A toy beetle's horn nods because this arm links a turning eccentric to the horn's lever. Needed: 50,000 a year. Sizes in mm; depths count outward from the gearbox face.
1. Eccentric: 11.0 across at the gearbox, widening to 11.1 outward, throw 1.3, about 100 rpm. A flange beyond it leaves 4.2 between itself and the gearbox face.
2. Lever pin: 3.6 across, centre 35.5 from the eccentric's, available from depth 0 to 3.7.
3. Fixed pin on the gearbox: 2.8 across, on the arm's mean line, 13.1 from the shaft's axis. It must not be touched in running, but should hold the arm roughly in place while a child fits the eccentric afterwards.
4. If the horn is held, the arm carries 119 N, push or pull.
5. Runs dry.

The arm is a flat 2 mm plate in moulded ABS, thickened to 3.9 mm only around the eccentric, where it runs all the time. That leaves 0.3 mm between gearbox and flange.

The large bore tapers with the eccentric, so the play stays at about 0.25 mm over its whole length and the core still draws.

At the fixed pin the arm moves 1.3 mm each way lengthwise and about 0.9 mm sideways. A slot 8.8 by 5.4 mm leaves 1.3 mm each side of the pin. Before the eccentric is in, that limits the ring's drop to about 1.3 × 35.5 / 22.4 = 2.1 mm.

In running, the slot must clear more than the swing. To the swing of 0.87 mm, the play in the two bores adds up to 0.125 mm and the shaft's 0.12 mm each way in the gearbox adds 0.12 × 22.4 / 35.5 = 0.076 mm: 1.07 mm in all. A 4.8 mm slot, with 1.0 mm each side, would let the arm rub on the pin; this one has 0.23 mm in hand.

The small eye is the weakest section: 1.9 mm of wall on each side, 2 mm thick, gives 119 / 7.5 = 16 MPa. The sides taper straight from an 8.1 mm radius at the ring to 3.8 mm at the eye, so the slot's sides stay wide.

The part in CadQuery (millimetres):

```python
"""Pivot arm."""

import math
import cadquery as cq

DRAFT = 1
RIB_DRAFT = 0.6
ECCENTRIC_D = 11
ARM_L = 35.5
ARM_T = 2
ARM_R = 8.1
ARM_END_R = 3.8
RING_D = 14.7
RING_T = 3.9
GUIDE_AT = 13.1
SLOT_L = 8.8
SLOT_W = 5.4
SIDE_PIN_D = 3.6


def polar(start, length, angle):
    return (start[0] + length * math.cos(math.radians(angle)), start[1] + length * math.sin(math.radians(angle)))


flank = 90 - math.degrees(math.asin((ARM_R - ARM_END_R) / ARM_L))
arm = (
    cq.Workplane("XY")
    .moveTo(*polar((0, 0), ARM_R, -flank))
    .lineTo(*polar((ARM_L, 0), ARM_END_R, -flank))
    .threePointArc((ARM_L + ARM_END_R, 0), polar((ARM_L, 0), ARM_END_R, flank))
    .lineTo(*polar((0, 0), ARM_R, flank))
    .threePointArc((-ARM_R, 0), polar((0, 0), ARM_R, -flank))
    .close()
    .extrude(ARM_T)
    .moveTo(GUIDE_AT, 0)
    .slot2D(SLOT_L, SLOT_W)
    .cutThruAll()
    .moveTo(ARM_L, 0)
    .circle((SIDE_PIN_D + 0.25) / 2)
    .cutThruAll()
)
ring = cq.Workplane("XY", origin=(0, 0, ARM_T)).circle(RING_D / 2).extrude(RING_T - ARM_T, taper=DRAFT)
bore = cq.Workplane("XY", origin=(0, 0, RING_T)).circle((ECCENTRIC_D + 0.35) / 2).extrude(-RING_T, taper=RIB_DRAFT)

result = arm.union(ring).cut(bore)
```
